This plate joins an excavator grapple's rotator to the two cheeks that its quick coupler holds. All positions are from the rotator's axis. The rotator's end face is 190 mm across, with a centring spigot of 140 mm, 3 mm high, eight M16 threads on a 160 mm circle and one 10 mm dowel standing 10 mm proud at 80 mm radius, midway between two threads. Seen from the cheeks, with the coupler's claw shaft at the top, the dowel lies at the lower left, at 45 degrees. On the other side stand two cheeks, 15 mm thick and 400 mm long, with outer faces 115 mm from the axis; a 12 mm doubler lies between them and is clamped by the same screws. The joint carries 17.5 kN of pull, 10.5 kNm of bending when a load is held level, and 1.1 kNm of torque, outdoors and under shock. The plate may be at most 450 mm long. We need 200 a year.

The screws set the load. With 10.5 kNm on eight screws at 160 mm, the worst one sees 4 x 10,500 / (8 x 0.16) = 33 kN, which M16 screws carry with their preload. They sit in 17.5 mm holes.

The plate is laser-cut S355, 240 x 400 x 20 mm. That is as long as the cheeks, and leaves 5 mm outside each for a fillet weld. Welding pulls a plate out of flat, so the centring recess is milled afterwards. It is 140.1 mm wide and 3.5 mm deep, half a millimetre deeper than the spigot, so that the rotator seats on its face. But welding pulls the plate's own seat out of flat too: left as welded, it would let the rotator rock and its screws lose preload. So a circle of 200 mm, 5 mm wider all round than the rotator's end, is skimmed flat after welding, at most 1 mm deep and in the same setting as the recess, whose 3.5 mm count from the skimmed face. The program draws the full 1 mm, which leaves 19 mm of plate under the screws.

The dowel enters a blind 10.2 mm hole, 12 mm deep from the skimmed face, which fixes one of the eight possible angles. Friction under the screws carries the torque. Screws through the plate could hold it down on the mill, but their heads would stand on the face to be skimmed. Clamps on the plate's two ends, outside the 200 mm circle, hold it instead. The doubler's four 10 mm holes for such screws then serve nothing, and its designer is asked to leave them out.

The part in FreeCAD (millimetres):

```python
"""Adapter plate."""

import math

import FreeCAD as App
import Part
from FreeCAD import Vector


def polar(radius, angle):
    return radius * math.cos(math.radians(angle)), radius * math.sin(math.radians(angle))


def bolt_circle(diameter, count, first):
    return [polar(diameter / 2, first + 360 * k / count) for k in range(count)]


THICK = 20
CLEAR_M16 = 17.5
REGISTER, REGISTER_PLAY = 3, 0.1  # height of the rotator's spigot, and its play in the recess
ADAPTER_HOLES = bolt_circle(160, 8, 22.5)
ADAPTER_PILOT = 140
ADAPTER_RECESS = REGISTER + 0.5
SKIM_D, SKIM = 200, 1  # the rotator's seat, skimmed flat after welding and drawn at its deepest; recess and dowel hole count from it
DOWEL_DEPTH = 12
DOWEL_HOLE = 10.2
DOWEL_AT = polar(80, 225)
ADAPTER_W = 240
ADAPTER_H = 400

plate = Part.makeBox(ADAPTER_W, ADAPTER_H, THICK, Vector(-ADAPTER_W / 2, -ADAPTER_H / 2, 0))
corners = [e for e in plate.Edges if abs(e.CenterOfMass.z - THICK / 2) < 1e-6]
plate = plate.makeFillet(3, corners)

for x, y in ADAPTER_HOLES:
    plate = plate.cut(Part.makeCylinder(CLEAR_M16 / 2, THICK, Vector(x, y, 0)))

plate = plate.cut(Part.makeCylinder(SKIM_D / 2, SKIM))
plate = plate.cut(Part.makeCylinder((ADAPTER_PILOT + REGISTER_PLAY) / 2, SKIM + ADAPTER_RECESS))

# dowel hole, ending in the drill's point
dowel_end = SKIM + DOWEL_DEPTH
drill = Part.makeCylinder(DOWEL_HOLE / 2, dowel_end, Vector(*DOWEL_AT, 0))
point = Part.makeCone(DOWEL_HOLE / 2, 0, 0.3 * DOWEL_HOLE, Vector(*DOWEL_AT, dowel_end))
plate = plate.cut(drill.fuse(point))

result = plate.removeSplitter()
Part.show(result)
```
